Inside the thin steel cup of a strain wave gear, this part takes the ends of eight M4 screws that clamp the cup's floor to the output hub of a robot joint; no tool reaches into the cup once the drive is closed. The floor has a recess inside, 29 mm across and 0.6 deep. From the bottom of that recess, the screws reach 3 mm into the cup, on a 19.5 mm circle round an 11 mm centre hole, and the gear's wave generator turns from 5.5 mm on. The joint gives 40 N m at peak in both directions, all of it by friction under the screws, and 45 are needed a year.

Eight loose nuts can't be held in a closed cup, so one ring has all eight threads. It is turned from bar, then drilled and tapped.

The friction sets the material. 40 N m at a radius of 9.75 mm is 4.1 kN; at a friction of 0.15 the eight screws must clamp with 27 kN, or 3.4 kN each. The screws reach only 3 mm in, so the ring is 3 mm thick, and each thread shears over about 3.14 x 4 x 3 x 0.75 = 28 mm2. That is 120 MPa, close to what 6061 bears in shear, but easy for quenched and tempered 42CrMo4.

At 3 mm it stays 2.5 mm clear of the wave generator. The outside is 28.9 mm, so the recess centres it, and it only has to be turned until the holes line up. The recess is just 0.6 deep, so a loose ring could still drop out of it and turn in the closed cup. It is therefore bonded into the recess before the drive is closed, with two M4 screws through the floor to keep the holes in line while the bond sets, and no adhesive on the threads. A small chamfer on the edge that enters the recess keeps it off the corner. The bore repeats the floor's 11 mm.

CAD program (FreeCAD, mm):

```python
"""Large nut ring."""

import math
import FreeCAD as App
import Part
from FreeCAD import Vector

LEAD_IN = 0.3
LARGE = {"boss": 32, "out_circle": 19.5, "out_bolts": 8, "out_screw": 4}  # size 17 flat strain wave set
CUP_PILOT = 11
BEARING_END = -5
CUP_FLOOR, NUT_RING_T = BEARING_END - 2, 3


def polar(r, angle, z):
    return Vector(r * math.cos(math.radians(angle)), r * math.sin(math.radians(angle)), z)


def circle_of(d, count, start=0, z=0):
    return [polar(d / 2, start + 360 * k / count, z) for k in range(count)]


def make_nut_ring(unit):
    """Lies in the flexspline's cup and takes the output screws, which clamp the cup's floor between it and the hub.

    The bottom of the floor's recess is at z = -7, and the inside of the cup lies toward -z.
    """
    end = CUP_FLOOR - NUT_RING_T
    inner, outer = CUP_PILOT / 2, (unit["boss"] - 3.1) / 2
    section = Part.makePolygon([
        Vector(inner, 0, end),
        Vector(outer, 0, end),
        Vector(outer, 0, CUP_FLOOR - LEAD_IN),
        Vector(outer - LEAD_IN, 0, CUP_FLOOR),
        Vector(inner, 0, CUP_FLOOR),
        Vector(inner, 0, end),
    ])
    ring = Part.Face(section).revolve(Vector(0, 0, 0), Vector(0, 0, 1), 360)

    # Tapped holes: through
    places = circle_of(unit["out_circle"], unit["out_bolts"], 180 / unit["out_bolts"], end - 1)
    holes = [Part.makeCylinder(unit["out_screw"] / 2, BEARING_END - end + 1, at) for at in places]
    return ring.cut(holes)


result = make_nut_ring(LARGE)
Part.show(result)
```
